Lower body of a 68 g camera quadcopter. Datum: craft's centre at ground level, nose toward -y, mm.

- Frame: sits at z 20.5, y -57 to 46. Sides flush: half-width 15.7 at y 0, 8.8 at y -58.5 and 48.
- Canopy: rim z 29; 1.7 x 7 screws from below at (±7.3, -46), (0, 41.5).
- Circuit board: underside z 22.4, supported near (±11, ±12.8), screws (±9.7, 0).
- Battery, 18 g: top z 14.6, front y -18. Slides 4.6 forward on hooks 3.2 wide at x ±6.8, y -12 and 21. Catch 4 wide, rear face y 47.
- Its socket: 6.4 x 3.8 x 6, polarised, mouth y -19.25, z 11.7.
- Camera holder: 10.5 square, y -58.2 to -54.2, z 23.3; round front 8.2.
- Infrared: 3 mm emitter facing forward at y -47, z 9.1; 5 mm receiver facing down at y -33.
- Cooling air needed around y -42 to -23.
- Falls from 1.5 m. One mould slide at most. 60,000 a year.

Falls with an 18 g battery hanging underneath call for a tough shell, so I mould it in PP with 0.9 mm walls.

The battery bay's roof lies 0.2 mm above the pack. Each hook gets an opening 3.6 mm wide and 6.1 mm long: the hook rises through it, then slides forward over solid roof. A cross rib stiffens the roof just ahead of the rear hooks' toes.

The socket drops into a three-walled pocket, with a chamfered cradle that takes it one way up only. Ribs in the nose stop the camera holder and keep it level. The camera and emitter holes both face forward and widen that way, so a single slide forms them.

Screw wells from below end 0.9 mm under the frame's seat, and the heads clamp there. Four tabs rise to z 22.4 under the board's edges. Four slots 1.3 mm wide in the belly let in cooling air.

CAD program (build123d, mm):

```python
"""Hull. The belly up to the seam, with the whole nose and tail and the roof of the battery bay."""

import math
from functools import cache
from build123d import *

WALL, DRAFT, PLAY = 0.9, 1, 0.2
LEAN = math.tan(math.radians(DRAFT))
UP = (Align.CENTER, Align.CENTER, Align.MIN)
ACROSS = (-25, 25)  # wider than the body
DECK_Z = 29
HULL_HALF, END_HALF = 15.7, 8.8
NOSE_Y, NOSE_CORNER_Y, TAIL_Y, TAIL_CORNER_Y = -61.7, -58.5, 51, 48
BELLY_Z, BELLY_R, CREASE_Z, SEAM_Z, TUCK = 2.5, 80, 12.5, 20.5, 1.7
NOSE_STRIP_W = 0.9
LENS_Z = 23.3
BEZEL_D = 8.2
HOLDER_Y = (-58.2, -54.2)
HOLDER_W = 10.5
EMITTER_Y, EMITTER_Z, EMITTER_D, CHIN_R = -47, 9.1, 3, 2.9
EMITTER_STOP_Y = -41.2
RECEIVER_Y, RECEIVER_Z, RECEIVER_D = -33, 7.4, 5
ROOF_WINDOWS = [(7, (-10, 4)), (20, (3, 14.4)), (7, (17.4, 36))]  # in the battery bay's roof: width, span
ROOF_RIB_Y = 15.9  # it carries the roof at the pack's rear hooks
VENT_W, BELLY_VENTS, TAIL_VENTS = 1.3, ((6.6, 9.2), (-41.5, -23)), ((5, 7.4), (37, 43.5))  # each side's places, span
FRAME_ENDS = (-57, 46)
FLOOR_Z = SEAM_Z + WALL
ROOF = [(-63, 32.3, 9.5, 29.4), (-44, 33.8, 6.9, 32.1), (-25, 35, 5.6, 33.9), (-5, 35.7, 5.2, 34.8),
        (14, 35.7, 5.5, 34.6), (33, 34.6, 6.9, 33), (52, 32.4, 9.4, 29.8)]
ROOF_T, FLANK_SLOPE = 1, 0.44
PILOT_D = 1.3
CLEAR_D = 2.1
BOSS_D = 3.4
WELL_D = 3.7
NOSE_SCREWS, TAIL_SCREW = [(side * 7.3, -46) for side in (-1, 1)], (0, 41.5)
BODY_SCREWS = [*NOSE_SCREWS, TAIL_SCREW]
BOARD_SCREWS = [(side * 9.7, 0) for side in (-1, 1)]
PACK_FRONT, RIM_Z, PACK_TOP = -18, 13.6, 14.6
BAY_Z = PACK_TOP + PLAY
PACK_TRAVEL = 4.6
HOOKS = [(side * 6.8, y) for side in (-1, 1) for y in (-12, 21)]
HOOK_W = 3.2
HOOK_T = 1.2
LATCH_Y = 47
LATCH_L = 2.2
LATCH_W = 4
HOUSING, PLUG_NOSE = (6.4, 3.8, 1.1), (5.1, 2.5, 0.75)
SOCKET_L = 6
POLE_X = 1.5
PLUG_Z, SOCKET_Y = RIM_Z - HOUSING[1] / 2, PACK_FRONT - PLAY - WALL - 0.15
BOARD_Z = FLOOR_Z + 1
REST_X, REST_Y = 11, 12.8


def block(x, y, z, taper=0, hanging=False):
    """A block between limits, drafted from its foot, or from its top if it hangs."""
    with BuildPart() as p:
        with BuildSketch(Plane.XY.offset(z[hanging])):
            with Locations((sum(x) / 2, sum(y) / 2)):
                Rectangle(abs(x[1] - x[0]), abs(y[1] - y[0]))
        extrude(amount=z[not hanging] - z[hanging], taper=taper)
    return p.part


def about(middle, size):
    return middle - size / 2, middle + size / 2


def posts(places, d, tip, root, draft=DRAFT):
    """Round bosses or core pins, d across at the tip and growing toward the root."""
    radii = [d / 2 + abs(tip - root) * math.tan(math.radians(draft)), d / 2]
    with BuildPart() as p:
        with Locations(*[(x, y, min(tip, root)) for x, y in places]):
            if draft:
                Cone(*(radii if tip > root else radii[::-1]), abs(tip - root), align=UP)
            else:
                Cylinder(d / 2, abs(tip - root), align=UP)
    return p.part


def pilots(places, floor_z, mouth):
    """Blind holes for the screws, with a lead-in."""
    way = math.copysign(1, mouth - floor_z)
    with BuildPart() as p:
        add(posts(places, PILOT_D, floor_z, mouth, 0.5))
        add(posts(places, PILOT_D, mouth - 0.3 * way, mouth + 0.1 * way, 40))
    return p.part


def keyed(section, span, play=0.0, open_by=0.0):
    """The polarised section of the BT2.0 pair, along y. open_by makes it a notch that is open upward."""
    x, z, corner = section[0] / 2 + play, section[1] / 2 + play, section[2]
    half = [(x - corner, -z), (x, corner - z), (x + open_by * LEAN, z + open_by)]
    with BuildPart() as p:
        with BuildSketch(Plane.XZ.offset(-span[1])):
            Polygon(*half, *[(-u, v) for u, v in half[::-1]], align=None)
        extrude(amount=span[1] - span[0])
    return p.part


def facing_forward(y, z):
    return Plane(origin=(0, y, z), x_dir=(1, 0, 0), z_dir=(0, -1, 0))


def hull_plan(z, inset):
    """Two arcs a side, and a V at the nose and at the tail."""
    waist = (HULL_HALF - inset, 0)
    nose, tail = (END_HALF - 0.85 * inset, NOSE_CORNER_Y + 0.75 * inset), (END_HALF - 0.85 * inset, TAIL_CORNER_Y - 0.75 * inset)
    with BuildSketch(Plane.XY.offset(z)) as plan:
        with BuildLine():
            TangentArc(waist, nose, tangent=(0, -1))
            Line(nose, (0, NOSE_Y + 1.07 * inset))
            TangentArc(waist, tail, tangent=(0, 1))
            Line(tail, (0, TAIL_Y - 1.07 * inset))
            mirror(about=Plane.YZ)
        make_face()
        fillet([v for v in plan.vertices() if abs(v.Y) > 1], 0.8)
    return plan.sketch


@cache
def skin(inset=0.0):
    """The body's sides: drafted above the crease, tucked in below it."""
    levels = [(BELLY_Z - 1, TUCK), (CREASE_Z, (DECK_Z - CREASE_Z) * LEAN), (DECK_Z + 8, -8 * LEAN)]
    with BuildPart() as p:
        loft([hull_plan(z, inset + lean) for z, lean in levels], ruled=True)
    return p.part


@cache
def roof(drop=0.0):
    """All under the canopy's ridge, its two top facets and its two flanks."""
    with BuildPart() as p:
        for y, ridge, crease_x, crease_z in ROOF:
            half = [(crease_x, crease_z - drop), (20, crease_z - drop - FLANK_SLOPE * (20 - crease_x)), (20, 0)]
            with BuildSketch(Plane.XZ.offset(-y)):
                Polygon((0, ridge - drop), *[(-x, z) for x, z in half], *half[::-1], align=None)
        loft()
    return p.part


def belly(inset=0.0):
    """All above the belly's curve, which rises from the battery's seam to the nose."""
    with BuildPart() as p:
        with BuildSketch(Plane.YZ):
            with Locations((PACK_FRONT, BELLY_Z + BELLY_R)):
                Circle(BELLY_R - inset)
        extrude(amount=20, both=True)
    return p.part


def chin(r, front):
    """The pod under the nose that holds the infrared emitter."""
    with BuildPart() as p:
        with BuildSketch(facing_forward(front, EMITTER_Z)):
            with BuildLine():
                ThreePointArc((-r, 0), (0, -r), (r, 0))
                Polyline((r, 0), (r + 0.05, 2.8), (-r - 0.05, 2.8), (-r, 0))
            make_face()
        extrude(amount=front - EMITTER_Y - 9)
    return p.part


def bay(grow=0.0):
    """The room of the battery pack and all behind it."""
    return block(ACROSS, (PACK_FRONT - PLAY - grow - 0.25, TAIL_Y + 5), (0, BAY_Z + grow), DRAFT)


def plug_way(play):
    """The notch in the bulkhead: it passes the nose of the pack's plug, and keeps the socket back."""
    return Pos(Z=PLUG_Z) * keyed(PLUG_NOSE, (SOCKET_Y - 1, PACK_FRONT + 1.5), play, 4)


@cache
def hull_room(inset):
    with BuildPart() as p:
        add(skin(inset))
        add(belly(inset), mode=Mode.INTERSECT)
        add(skin(inset) & block(ACROSS, (PACK_FRONT, TAIL_Y + 5), (BAY_Z, 45)))
        add(bay(inset), mode=Mode.SUBTRACT)
    return p.part


def nose_holes(length):
    """The bores of the bezel and the emitter, drafted toward the front."""
    with BuildPart() as p:
        for y, z, d in ((HOLDER_Y[0] + 0.5, LENS_Z, BEZEL_D + PLAY), (EMITTER_Y + 0.1, EMITTER_Z, EMITTER_D + PLAY)):
            with Locations(facing_forward(y, z)):
                Cone(d / 2, d / 2 + length * LEAN / 2, length, align=UP)
    return p.part


def camera_seat():
    """Ribs in the nose that stop the bezel and keep it level."""
    height = (CREASE_Z - 1.5, LENS_Z + 4)
    with BuildPart() as p:
        add(block((HOLDER_W / 2 - 0.1, HOLDER_W / 2 + 1.4), (NOSE_Y, HOLDER_Y[0] + 1.4), height, 0.5))
        add(block(about(0, HOLDER_W + PLAY), (HOLDER_Y[0], 0), (LENS_Z - HOLDER_W / 2, DECK_Z)), mode=Mode.SUBTRACT)
        add(block((BEZEL_D / 2 + 0.1, HOLDER_W / 2 + 0.5), (NOSE_Y, HOLDER_Y[0] + 0.1), height, 0.5))
        mirror(about=Plane.YZ)
    return p.part


def socket_pocket():
    """Three walls before the bulkhead that hold the battery socket, and a cradle that takes it one way up only."""
    front, width = SOCKET_Y - SOCKET_L, HOUSING[0]
    with BuildPart() as p:
        add(block(about(0, width + 2.4), (front - 1.2, PACK_FRONT), (BELLY_Z, RIM_Z), 0.5))
        add(block(about(0, width + PLAY + 0.05), (front - 0.1, PACK_FRONT + 1), (0, BAY_Z), 0.5, True), mode=Mode.SUBTRACT)
        add(block(about(0, width + 1), about(SOCKET_Y - SOCKET_L / 2, 1.05), (BELLY_Z, PLUG_Z - 0.7), 0.6))
        add(Pos(Z=PLUG_Z) * keyed(HOUSING, (front + 1, SOCKET_Y - 1)), mode=Mode.SUBTRACT)
        add(block(about(0, 2 * POLE_X + 1.8), about(front - 0.5, 3), (PLUG_Z - 1, BAY_Z + 1), DRAFT, True), mode=Mode.SUBTRACT)
    return p.part


def nose_strip():
    """The narrow strip down the point of the nose."""
    with BuildPart() as p:
        with BuildSketch(Plane.YZ):
            edge = [(NOSE_Y - 0.05 + (DECK_Z - z) * LEAN, z) for z in (CREASE_Z, DECK_Z + 5)]
            Polygon(*edge, *[(y + 0.6, z) for y, z in edge[::-1]], align=None)
        extrude(amount=NOSE_STRIP_W / 2, both=True)
        add(belly(), mode=Mode.INTERSECT)
    return p.part


through_roof = (BAY_Z - 1, BAY_Z + 2)
rests = [(side, end * REST_Y) for side in (-1, 1) for end in (-1, 1)]
with BuildPart() as fittings:
    add([camera_seat(), socket_pocket()])
    add(posts(BODY_SCREWS, WELL_D + 2 * WALL, SEAM_Z, BELLY_Z))
    for x, y in NOSE_SCREWS:
        add(block((x, 2 * x), about(y, 4.6), (BELLY_Z, SEAM_Z), DRAFT))
    for side, y in rests:
        add(block((side * (REST_X - 0.2), side * HULL_HALF), about(y, 1.15), (BAY_Z, SEAM_Z), 0.6))
    add(block(ACROSS, about(ROOF_RIB_Y, WALL), (BAY_Z, BAY_Z + 3.4), 0.6))
    add(posts(BOARD_SCREWS, BOSS_D, SEAM_Z, BAY_Z))
    add(posts([(0, RECEIVER_Y)], RECEIVER_D + 2 * WALL, RECEIVER_Z, BELLY_Z))
    add(block(about(0, 1.05), (EMITTER_STOP_Y, RECEIVER_Y - RECEIVER_D / 2 - 0.6), (BELLY_Z, EMITTER_Z + 0.6), 0.6))
    add(hull_room(WALL / 2), mode=Mode.INTERSECT)
with BuildPart() as p:
    add([hull_room(0), nose_strip()])
    add(roof(ROOF_T + PLAY), mode=Mode.INTERSECT)
    for side in (-1, 1):  # the canopy's rim lies on the corners
        add(block((side * (END_HALF - WALL - 0.1), side * HULL_HALF * 2), (NOSE_Y - 5, TAIL_Y + 5), (DECK_Z, DECK_Z + 10)), mode=Mode.SUBTRACT)
    add(block(ACROSS, (FRAME_ENDS[0] - 0.25, FRAME_ENDS[1] + 0.25), (SEAM_Z, DECK_Z + 10), 0.6, True), mode=Mode.SUBTRACT)
    add(hull_room(WALL), mode=Mode.SUBTRACT)
    # The emitter's pod, and the hood over its opening
    add(chin(CHIN_R, EMITTER_Y - 1.2) - (belly(WALL / 2) & block(ACROSS, (EMITTER_Y, 0), (0, SEAM_Z))))
    add(block(about(0, 2 * CHIN_R + 0.2), (EMITTER_Y - 8, EMITTER_Y), (BELLY_Z, EMITTER_Z + 2.7), DRAFT) & belly(WALL / 2))
    add(chin(CHIN_R - WALL, EMITTER_Y), mode=Mode.SUBTRACT)
    add(fittings.part)
    for side, y in rests:  # four tabs centre the frame and carry the board's edges
        add(block((side * REST_X, side * (HULL_HALF - WALL - 0.75)), about(y, 1), (SEAM_Z - 1, BOARD_Z), DRAFT))
    # Screw holes and the receiver's seat
    add(posts(BODY_SCREWS, WELL_D, SEAM_Z - WALL, 0), mode=Mode.SUBTRACT)
    add(posts(BODY_SCREWS, CLEAR_D, SEAM_Z + 1, SEAM_Z - 2, 0), mode=Mode.SUBTRACT)
    add(pilots(BOARD_SCREWS, BAY_Z + WALL + 0.1, SEAM_Z), mode=Mode.SUBTRACT)
    add(posts([(0, RECEIVER_Y)], RECEIVER_D + PLAY, RECEIVER_Z + 1, 0, 0), mode=Mode.SUBTRACT)
    # Openings for the pack's hooks, flared below, and for its barb and plug
    for x, y in HOOKS:
        rear = y + HOOK_T + PACK_TRAVEL + PLAY
        add(block(about(x, HOOK_W + 2 * PLAY), (y - 0.1, rear), through_roof), mode=Mode.SUBTRACT)
        add(block(about(x, HOOK_W + 2 * PLAY + WALL + 0.2), (y, rear + WALL / 2 + 0.1), (BAY_Z - 0.1, BAY_Z + WALL), 45), mode=Mode.SUBTRACT)
    for width, span in [*ROOF_WINDOWS, (LATCH_W + 2 * PLAY + 0.2, (LATCH_Y - LATCH_L - 0.1, LATCH_Y + 0.1))]:
        add(block(about(0, width), span, through_roof), mode=Mode.SUBTRACT)
    add(plug_way(0.15), mode=Mode.SUBTRACT)
    # Vents in the belly and behind the pack
    for (places, span), z in ((BELLY_VENTS, (0, EMITTER_Z)), (TAIL_VENTS, through_roof)):
        add([block(about(side * x, VENT_W), span, z) for x in places for side in (-1, 1)], mode=Mode.SUBTRACT)
    add(nose_holes(10), mode=Mode.SUBTRACT)

result = p.part
```
